First segment of a prosthetic little finger. Datum: knuckle pin; x forward, z to the finger's back.

- Knuckle: a 5 mm metal tongue on a 3 x 14 mm pin. Its shoulder, at x 1.5 and up to z 8.6, stops the straight finger; its underside stops it at 90°.
- Middle joint at x 31: a 6 mm metal fork of 6.2 mm radius on a like pin, turning 80°.
- A link, 1.5 x 2.3 mm, crosses from below the knuckle pin to above the joint, on 2 mm pins 3.9 mm from the knuckle pin and 4.3 mm from the joint's.
- Two torsion springs flank the tongue: 10.5 mm outside, 9.5 inside, 2.8 long, with 8 mm front legs.
- A 0.8 mm cord comes from x -10.5, z -7.6 and must keep at least 7 mm from the pin. It winds on a steel peg, 5.7 mm in diameter and 8.1 long, locked by a 1.5 x 6 mm keeper plate.
- Loads: 2.2 N m back against the straight stop; 30 N sideways 61 mm out.
- Sweat; 200 a year.

The segment is mostly a housing for slots that cross each other, which suits sintered PA12. Pin holes are printed 0.6 mm small and reamed to 3.03 mm, so the segment turns on pins held in the metal. The program draws the bores finished; for the print, its stock is set to 0.6. That narrows the peg's seat too, which is then drilled to 5.9 mm.

The tongue's slot is 5.5 mm wide. Spring pockets lie on both sides of it, round 8.4 mm hubs, and a sloping slit takes the front legs. The outer cheeks are 1.6 mm thick at the pin, and thin to 0.9 mm beside the slit's front end.

The straight stop is a flat face above the pin. At 2.2 N m it takes about 310 N on 14.5 mm², or 21 MPa, against some 48 for the nylon. That is enough for a shove, but not for steady leaning.

The cord enters at x 11, z -7.8, so its arm grows from about 8 to 13 mm as the finger bends. The peg lies across the segment 8.5 mm further on, and a slit holds the keeper from turning. A sloping channel, 2.5 x 5 mm, gives the link room to swing. The flanks are scooped to a waist.

The model, in FreeCAD:

```python
"""Short segment."""

import math
import FreeCAD as App
import Part
from FreeCAD import Vector

TIP_TRAVEL = 80
SHUT = 0.45  # the share of its travel at which the middle joint brings the link pin to its hole in the nose
TIP_BEND = SHUT * TIP_TRAVEL
PLAY = 0.25  # a side, between printed faces that move
MATE = 0.15  # a side, where one printed piece sits in another
SLIP = 0.03
PIN_D = 3
LINK_PIN_D = 2
CORD_D = 0.8
CORD_BORE = 1.5
SHORT = 31  # first segment from pin to pin
HEAD_R = 6.2
TONGUE_R = 5.1
TONGUE_W = 5
FORK_W = 6
SHOULDER_X = 1.5
CRANK_A, CRANK_B, CRANK_LEAN = 3.9, 4.3, 12  # link pins from knuckle and middle joint
LINK_T = 1.5
CHANNEL_H = 5
HEEL_R, NOSE_R, ROOF_BACK = 7.5, 6.8, 2.2
SCOOP_AT, SCOOP_R, SCOOP_LEAN, SCOOP_Y = 0.6, 1.05, 24, 6.1  # place and radius as shares of the length
CORD_EYE = (11, -7.8)
CLAMP_RUN = 8.5
CLAMP_SEAT = 5.9
CLAMP_TO = 2.6
WAIST_D = 4.6
WAIST_Z = (-3, 1.1)
KEEPER_T = 1.5
KEEPER_W = 6
KEEPER_TAIL = 6.5
COIL_R = 5
COIL_WIRE = 0.5
FRONT_LEG = 8
LEG_DROP = 30
POCKET_R, POCKET_Y, HUB_R, WINDOW_X, LEG_SLIT = 5.8, 5.9, 4.2, -2.5, 1
FIRST_ROWS = [  # x as a share of the length from pin to pin
    (-0.27, -7.5, 7.5, -8, 8.4, 5),
    (0.03, -7.5, 7.5, -9, 8.7, 5),
    (0.33, -6.8, 6.8, -9.9, 7.4, 4.2),
    (0.64, -5.9, 5.9, -9.8, 6.6, 4.2),
    (0.92, -7.4, 7.4, -7, 7.4, 3.8),
    (1.24, -6.9, 6.9, -6.9, 7, 3.8),
]
SIDES = (-1, 1)
X_AXIS, Y_AXIS = Vector(1, 0, 0), Vector(0, 1, 0)


def polar(r, angle):
    return r * math.cos(math.radians(angle)), r * math.sin(math.radians(angle))


def block(x0, x1, y0, y1, z0, z1):
    return Part.makeBox(x1 - x0, y1 - y0, z1 - z0, Vector(x0, y0, z0))


def cross_rod(r, x, z, half=12):
    """A round bar that crosses the digit at (x, z)."""
    return Part.makeCylinder(r, 2 * half, Vector(x, -half, z), Y_AXIS)


def plate(points, half, x=0):
    """A polygon of (x, z) points, extruded to both sides of the digit's middle."""
    corners = [Vector(x + px, -half, pz) for px, pz in points]
    return Part.Face(Part.makePolygon(corners + corners[:1])).extrude(Vector(0, 2 * half, 0))


def section_point(row, angle):
    x, y0, y1, z0, z1, n = row
    c, s = polar(1, angle)
    r = (abs(c) ** n + abs(s) ** n) ** (-1 / n)
    y, z = (y0 + y1 + (y1 - y0) * r * c) / 2, (z0 + z1 + (z1 - z0) * r * s) / 2
    return Vector(x, y, z)


def section(row, points):
    spots = [section_point(row, 285 + 360 * k / points) for k in range(points)]
    curve = Part.BSplineCurve()
    curve.interpolate(
        Points=spots,
        PeriodicFlag=True,
        Tolerance=1e-6,
        Parameters=[float(k) for k in range(points + 1)],
    )
    return Part.Wire([curve.toShape()])


def evened(rows, count):
    """Rows at even steps, on curves that pass through the given ones and never overshoot them."""
    pairs = list(zip(rows, rows[1:]))
    steps = [math.hypot(b[0] - a[0], max(abs(b[i] - a[i]) for i in range(1, 5))) for a, b in pairs]
    rates = [[(v - u) / h for u, v in zip(a, b)] for (a, b), h in zip(pairs, steps)]
    slopes = [rates[0]]
    for before, after in zip(rates, rates[1:]):
        slopes.append([2 * p * q / (p + q) if p * q > 0 else 0 for p, q in zip(before, after)])
    slopes.append(rates[-1])
    out = []
    for i in range(count):
        run, k = i * sum(steps) / (count - 1), 0
        while k < len(steps) - 1 and run > steps[k]:
            run, k = run - steps[k], k + 1
        t, columns = run / steps[k], zip(rows[k], rows[k + 1], slopes[k], slopes[k + 1])
        ease, bow = t * t * (3 - 2 * t), run * (1 - t)
        out.append([a + (b - a) * ease + bow * ((1 - t) * p - t * q) for a, b, p, q in columns])
    return out


def body(rows, count=16, points=24):
    return Part.makeLoft([section(row, points) for row in evened(rows, count)], True, False, False, 8)


def knuckle_room():
    """All that is left out of a digit's root: tongue slot, spring pockets, cord way, clamp seat."""
    width, roof = TONGUE_W + 2 * PLAY, COIL_R + COIL_WIRE / 2
    cord_x, cord_z = CORD_EYE

    # the round heel
    heel = block(-24, SHOULDER_X, -12, 12, -12, 12)
    heel = heel.cut(cross_rod(HEEL_R + SHOULDER_X + 0.1, SHOULDER_X, -0.6, 13))
    parts = [heel]

    # spring pockets, open behind their hubs
    depth = POCKET_Y - width / 2
    for y in (-POCKET_Y, width / 2):
        pocket = Part.makeCylinder(POCKET_R, depth, Vector(0, y, 0), Y_AXIS)
        pocket = pocket.fuse(block(WINDOW_X - 12, WINDOW_X, y, y + depth, -12, 12))
        parts.append(pocket.cut(cross_rod(HUB_R, 0, 0)))

    # the front legs bear on this slit's roof
    slit = block(0, FRONT_LEG + 0.5, -POCKET_Y, POCKET_Y, roof - LEG_SLIT, roof)
    drop = App.Placement(Vector(0, 0, 0), App.Rotation(Y_AXIS, LEG_DROP))
    parts.append(slit.transformed(drop.toMatrix()))

    # the slit's floor runs out level with the pin, in a square edge
    throat = (roof - LEG_SLIT) / math.sin(math.radians(LEG_DROP))
    parts.append(plate([(COIL_R, 0), (throat, 0), (COIL_R, COIL_R / 2)], POCKET_Y))

    # the tongue's slot, with both stop faces
    shut = [(HEAD_R, -14), (HEAD_R, 0.8), (4, 3.7)]
    straight = [(SHOULDER_X + 1, 4.8), (SHOULDER_X, 5.7), (SHOULDER_X, 12)]
    parts.append(cross_rod(TONGUE_R + 0.4, 0, 0, width / 2))
    parts.append(plate([(-12, -14), *shut, *straight, (-12, 12)], width / 2))

    parts.append(block(0, cord_x, -1, 1, -15, cord_z + 1.2))
    parts.append(Part.makeCylinder(CORD_BORE / 2, CLAMP_RUN + 1, Vector(cord_x - 1, 0, cord_z), X_AXIS))

    # the peg's seat; its window and its keeper's slit open to the palm
    x, z = cord_x + CLAMP_RUN, cord_z + (WAIST_D + CORD_D) / 2
    parts.append(cross_rod(CLAMP_SEAT / 2, x, z))
    half = KEEPER_W / 2 + MATE
    parts.append(block(x - half - 1, x + WAIST_D / 2 + CORD_D + PLAY, *WAIST_Z, z - 14, z + WAIST_D))
    keeper_y = CLAMP_TO - MATE, CLAMP_TO + KEEPER_T + MATE
    parts.append(block(x - half, x + half, *keeper_y, z - 14, z + KEEPER_TAIL + PLAY))

    parts.append(cross_rod((PIN_D + SLIP) / 2, 0, 0))
    return parts[0].multiFuse(parts[1:]).removeSplitter()


length = SHORT
segment = body([(row[0] * length, *row[1:]) for row in FIRST_ROWS])

for side in SIDES:  # scooped flanks leave an hourglass on its back
    lean = App.Placement(Vector(0, 0, 0), App.Rotation(X_AXIS, side * SCOOP_LEAN))
    centre = Vector(SCOOP_AT * length, side * (SCOOP_Y + SCOOP_R * length), -12)
    scoop = Part.makeCylinder(SCOOP_R * length, 24, centre)
    segment = segment.cut(scoop.transformed(lean.toMatrix()))

segment = segment.cut(knuckle_room())

# the round nose
nose = plate([(0, 0), (-3, -12), (12, -12), (12, 12), (-3, 12)], 12, length)
flanks = [polar(NOSE_R, -70), (0, 0), polar(NOSE_R, 65), (-5, 9.8), (-5, -9)]
nose = nose.cut(plate(flanks, 13, length)).cut(cross_rod(NOSE_R, length, 0, 13))
segment = segment.cut(nose)

# the fork's slot
fork_half = FORK_W / 2 + PLAY
back = [(-ROOF_BACK, 12), (-ROOF_BACK, 0), (-4.5, 0), (-4.5, -12)]
fork = plate([*back, (12, -12), (12, 12)], fork_half, length)
fork = fork.fuse(cross_rod(HEAD_R + 0.4, length, 0, fork_half)).removeSplitter()
segment = segment.cut(fork)

slope = math.degrees(math.asin((CRANK_A + CRANK_B) / length)) - 1
channel_w = LINK_T + 1
channel = block(3 - length / 2, length / 2 - 3, -channel_w / 2, channel_w / 2, -CHANNEL_H / 2, CHANNEL_H / 2)
tilt = App.Placement(Vector(length / 2, 0, 0.2), App.Rotation(Y_AXIS, -slope))
segment = segment.cut(channel.transformed(tilt.toMatrix()))

segment = segment.cut(cross_rod((PIN_D + SLIP) / 2, length, 0))

# the link pin is pressed in and drifted out through here
turn = CRANK_LEAN + TIP_TRAVEL / 2 - TIP_BEND
a, r = 0.8 / 2, (LINK_PIN_D + 0.3) / 2
low, high = CRANK_B - r, CRANK_B + r
outline = [
    Part.LineSegment(Vector(-a, -12, low), Vector(a, -12, low)),
    Part.Arc(Vector(a, -12, low), Vector(a + r, -12, CRANK_B), Vector(a, -12, high)),
    Part.LineSegment(Vector(a, -12, high), Vector(-a, -12, high)),
    Part.Arc(Vector(-a, -12, high), Vector(-a - r, -12, CRANK_B), Vector(-a, -12, low)),
]
link_slot = Part.Face(Part.Wire([c.toShape() for c in outline])).extrude(Vector(0, 24, 0))
crank = App.Placement(Vector(length, 0, 0), App.Rotation(Y_AXIS, -turn))
segment = segment.cut(link_slot.transformed(crank.toMatrix()))

result = segment.removeSplitter()
Part.show(result)
```
